We need the fixed ring of a crossed roller bearing that also serves as a reducer's housing; 12,000 a year. Heights are from its underside.

- Rollers: 42, Ø6 × 5.8, crossed on Ø86 at height 8, with plastic spacers. They go in after the one-piece inner ring, whose lands are Ø85.4.
- Host: Ø110 h7 outside; twelve M4 bolts pass through on Ø102, at 15° + 30° steps.
- Below: a steel flange with a spigot Ø94.99 × 1.2 to be centred, a 90 × 1.5 O-ring on that spigot, and four M3 × 8 screws through 3 mm of flange, on Ø102 at 60° + 90° steps.
- Above: a bought 84 × 94 × 5 shaft seal, pressed in. An Ø85 output gear turns at height 19.5.

The worst roller pushes outward with about 1.2 kN, anywhere round the ring. It runs in grease, indoors.

The raceway must be hard while the M3 threads stay tough, so the ring is forged 100Cr6, turned and drilled, with only a skin hardened, then ground. The vee's relief ends 1.2 mm from the M4 holes.

A split ring would let the rollers in but put a joint round the whole raceway. One piece with a radial loading hole avoids that. The hole is Ø9, because a roller measures 7.9 across its chamfered corners and the vee's mouth is 7.9 high. It steps to Ø10 over a cone, where a plug can stop. It lies at 0°, midway between two bolts, and a taper hole from below takes a 4 × 16 pin to hold the plug. At 1.2 kN the pin sees about 45 MPa in double shear.

The Ø95 recess is 1.3 deep, so the 1.2 spigot centres while the flange seats outside it. The groove leaves 1.2 for the 1.5 cord, a fifth of squeeze.

The part in OpenSCAD (millimetres):

```openscad
// Outer ring. Housing and outer race in one.

$fn = 96;
RING_FN = 360;                  // facets of the turned faces
eps = 0.01;

HOUSING_D = 110;                // h7 pilot, on flange and outer ring
HOUSING_PCD = 102;
HOUSING_BOLTS = 12;
HOUSING_HOLE = 4.5;             // ISO 273 clearance for M4
EDGE = 0.3;                     // chamfer of outside edges
MOUTH = 0.2;                    // chamfer of holes
SCREWS = 4;
SCREW_D = 3;
TAP_DRILL_DEPTH = 8;
HOUSING_BOLT_ANGLE = 180 / HOUSING_BOLTS;       // from the loading plug, which has to lie between two bolts
FLANGE_SCREW_ANGLE = 60;
FLANGE_PILOT_D = 95;            // H6 recess of the outer ring, which centres the flange's spigot
FLANGE_PILOT_DEPTH = 1.3;
FLANGE_SPIGOT_H = 1.2;          // of the steel flange below
OUTER_H = 18.5;
ROLLER_PCD = 86;
ROLLER_D = 6;
ROLLER_Z = 8;                   // above the outer ring's underside
ROLLER_PLAY = 0.01;             // taken up by the grade of roller chosen
VEE = (ROLLER_D + ROLLER_PLAY) / sqrt(2);       // from the pitch circle to the apex of each raceway
LAND_GAP = 0.6;                 // between the rings
RELIEF_W = 1;                   // grinding relief and grease store at each apex
RELIEF_DEPTH = 0.3;
LEAD_IN = 0.5;
PLUG_D = 9;
PLUG_HEAD_D = 10;               // the cone between them stops the plug and leads the rollers in
PLUG_SEAT = 47.8;               // from the axis to the small end of that cone
PIN_D = 4;                      // ISO 2339 taper pin; it draws the plug into line
PIN_L = 16;
PIN_TAPER = 1 / 50;
PIN_SINK = 0.2;
PIN_HOLE_DEPTH = 16.8;          // the flange shuts the pin in
PIN_PRESS = 0.01;               // in ring and plug
SEAL_BORE = 94;
SEAL_H = 5;
SEAT_R = 0.5;
FLANGE_RING_D = 90;
FLANGE_GROOVE_W = 2.1;
FLANGE_GROOVE_DEPTH = 1.2;      // over the flange's spigot; 20% squeeze

// Places children on a pitch circle, evenly spaced.
module circle_of(pcd, count, start = 0) {
    for (k = [0 : count - 1])
        rotate([0, 0, start + 360 * k / count])
            translate([pcd / 2, 0, 0])
                children();
}

// Chamfer of a hole that goes up from z = 0.
module mouth(r) {
    translate([0, 0, -eps])
        cylinder(h = 2 * MOUTH + eps, r1 = r + MOUTH + eps, r2 = r - MOUTH);
}

// Chamfered hole that goes up from z = 0.
module hole(d, depth) {
    translate([0, 0, -eps])
        cylinder(h = depth + eps, d = d);
    mouth(d / 2);
}

// Of the plug pin's taper hole, at height z above the outer ring's underside.
function pin_radius(z) = (PIN_D - PIN_PRESS + (PIN_SINK + PIN_L - z) * PIN_TAPER) / 2;

// A 90 degree raceway with its relief, bottom to top.
function vee(z) =
    let (pitch = ROLLER_PCD / 2, land = LAND_GAP / 2, lip = RELIEF_W / 2)
    [
        [pitch + land, z - (VEE - land)],
        [pitch + VEE - lip, z - lip],
        [pitch + VEE + RELIEF_DEPTH, z - lip],
        [pitch + VEE + RELIEF_DEPTH, z + lip],
        [pitch + VEE - lip, z + lip],
        [pitch + land, z + VEE - land]
    ];

module race_section() {
    outside = HOUSING_D / 2;
    land = (ROLLER_PCD + LAND_GAP) / 2;
    seat = SEAL_BORE / 2;
    pilot = FLANGE_PILOT_D / 2;
    polygon(concat(
        [
            [pilot + EDGE, 0],
            [pilot, EDGE],
            [pilot, FLANGE_PILOT_DEPTH],
            [land + EDGE, FLANGE_PILOT_DEPTH],
            [land, FLANGE_PILOT_DEPTH + EDGE]
        ],
        vee(ROLLER_Z),
        [[land, OUTER_H - SEAL_H]],
        [for (a = [-90 : 7.5 : 0])
            [seat - SEAT_R + SEAT_R * cos(a), OUTER_H - SEAL_H + SEAT_R + SEAT_R * sin(a)]],
        [
            [seat, OUTER_H - LEAD_IN],
            [seat + LEAD_IN * tan(30), OUTER_H],
            [outside - EDGE, OUTER_H],
            [outside, OUTER_H - EDGE],
            [outside, EDGE],
            [outside - EDGE, 0]
        ]
    ));
}

// The outer ring's turned and ground body, of which the pinned plug is a part.
module outer_race() {
    difference() {
        rotate_extrude($fn = RING_FN)
            race_section();
        translate([HOUSING_PCD / 2, 0, 0]) {
            translate([0, 0, -eps])
                cylinder(h = PIN_HOLE_DEPTH + eps, r1 = pin_radius(-eps), r2 = pin_radius(PIN_HOLE_DEPTH));
            mouth(pin_radius(0));
        }
    }
}

// The stepped hole through which the rollers are loaded.
module loading_hole() {
    nose = PLUG_D / 2;
    head = PLUG_HEAD_D / 2;
    start = ROLLER_PCD / 2 - 1;
    end = HOUSING_D / 2 + 1;
    translate([0, 0, ROLLER_Z])
        rotate([0, 90, 0])
            rotate_extrude()
                polygon([
                    [0, start],
                    [nose, start],
                    [nose, PLUG_SEAT],
                    [head, PLUG_SEAT + head - nose],
                    [head, end],
                    [0, end]
                ]);
}

module flange_groove() {
    rotate_extrude($fn = RING_FN)
        translate([FLANGE_RING_D / 2, -eps])
            square([FLANGE_GROOVE_W, FLANGE_SPIGOT_H + FLANGE_GROOVE_DEPTH + eps]);
}

difference() {
    outer_race();
    flange_groove();
    circle_of(HOUSING_PCD, HOUSING_BOLTS, HOUSING_BOLT_ANGLE)
        translate([0, 0, OUTER_H])
            rotate([180, 0, 0])
                hole(HOUSING_HOLE, OUTER_H + eps);
    circle_of(HOUSING_PCD, SCREWS, FLANGE_SCREW_ANGLE)
        hole(SCREW_D, TAP_DRILL_DEPTH);
    loading_hole();
}
```
